Seen from below, the bonnet of our toy car is an open shell with ribs and screw posts. We want a cover above each front wheel to hide that.

Two bosses in the bonnet end on one level plane, 104 mm apart fore and aft, and are cored for 3.9 mm tapping screws with heads 3.2 mm high. Take the point midway between them as datum. The cover should hide at least 90 mm across and 110 mm fore and aft about that point. The tyre's top is 19 mm below the plane, and the wheel spins freely when a child flicks it. Above the plane there are some 40 mm of free height. At the rear the bonnet's wall comes down to about the plane; 44 mm inboard of the datum, its inner face is about 61.4 mm behind it, and further outboard it is further away.

The cover carries nothing but its own weight and the odd poke of a finger. It must suit both sides of the car. 20,000 a year.

A plain sheet would hide the hollow but flex between its screws when poked. This is a shallow tray instead: a 2.5 mm PP floor, 100 × 120 mm, with its edge turned up 5 mm into the free space above. The edge stiffens it and adds nothing on the tyre's side.

The floor lies against the two bosses, with a 4.4 mm clearance hole at each. Below the bosses' plane the floor takes 2.5 mm and the screw heads 3.2, which leaves about 13 mm over the tyre.

The bonnet's rear wall limits the length. With its draft the edge reaches 60.2 mm behind the datum, about 1.2 mm from that wall, and the play in the screw holes takes up to 0.25 mm of this. A tray of 122 mm would leave only about 0.2 mm, less than the play, and could foul the wall. The 120 mm still hide the 110 mm asked for.

Corners are cut by 6 mm. The tray is symmetrical both ways, so it fits either side and either end may go first. It can still be screwed on upside down: the edge then hangs 7.5 mm below the bosses' plane and leaves only 11.5 mm over the tyre, so the fitter has to keep the edge up. It draws from a simple two-part mould, with 1.5° on its edges.

The part in FreeCAD (millimetres):

```python
"""Arch liner."""

import math
import FreeCAD as App
import Part
from FreeCAD import Vector

WALL = 2.5
DRAFT = 1.5
CLEAR_D = 4.4  # for 3.9 tapping screws
LINER_JOINTS = [(0, y, 0) for y in (-52, 52)]


def at_z(z, outline):
    return [Vector(x, y, z) for x, y in outline]


def rect(a0, a1, b0, b1, cut):
    """The corners of a rectangle; cut chamfers them."""
    return [(a0 + cut, b0), (a1 - cut, b0), (a1, b0 + cut), (a1, b1 - cut), (a1 - cut, b1), (a0 + cut, b1), (a0, b1 - cut), (a0, b0 + cut)]


def section(z, inset):
    """The drafted outline at height z, with every facet moved inward by inset."""
    lean = math.radians(DRAFT)
    grown = (z + WALL) * math.tan(lean) - inset / math.cos(lean)
    cut = 6 + grown * (2 - math.sqrt(2))
    return at_z(z, rect(-50 - grown, 50 + grown, -60 - grown, 60 + grown, cut))


def block(floor, foot, inset=0.0):
    """A faceted, drafted solid from floor up to foot. inset moves every facet inward."""
    low, high = section(floor, inset), section(foot, inset)
    rings = [low[::-1], high]
    for i in range(len(low)):
        j = (i + 1) % len(low)
        rings.append([low[i], low[j], high[j], high[i]])
    faces = [Part.Face(Part.makePolygon(ring + ring[:1])) for ring in rings]
    return Part.makeSolid(Part.makeShell(faces))


outer = block(-WALL, 5)
room = block(0, 6, WALL)
liner = outer.cut(room)
for x, y, z in LINER_JOINTS:
    liner = liner.cut(Part.makeCylinder(CLEAR_D / 2, 5, Vector(x, y, z - 4)))

result = liner
Part.show(result)
```
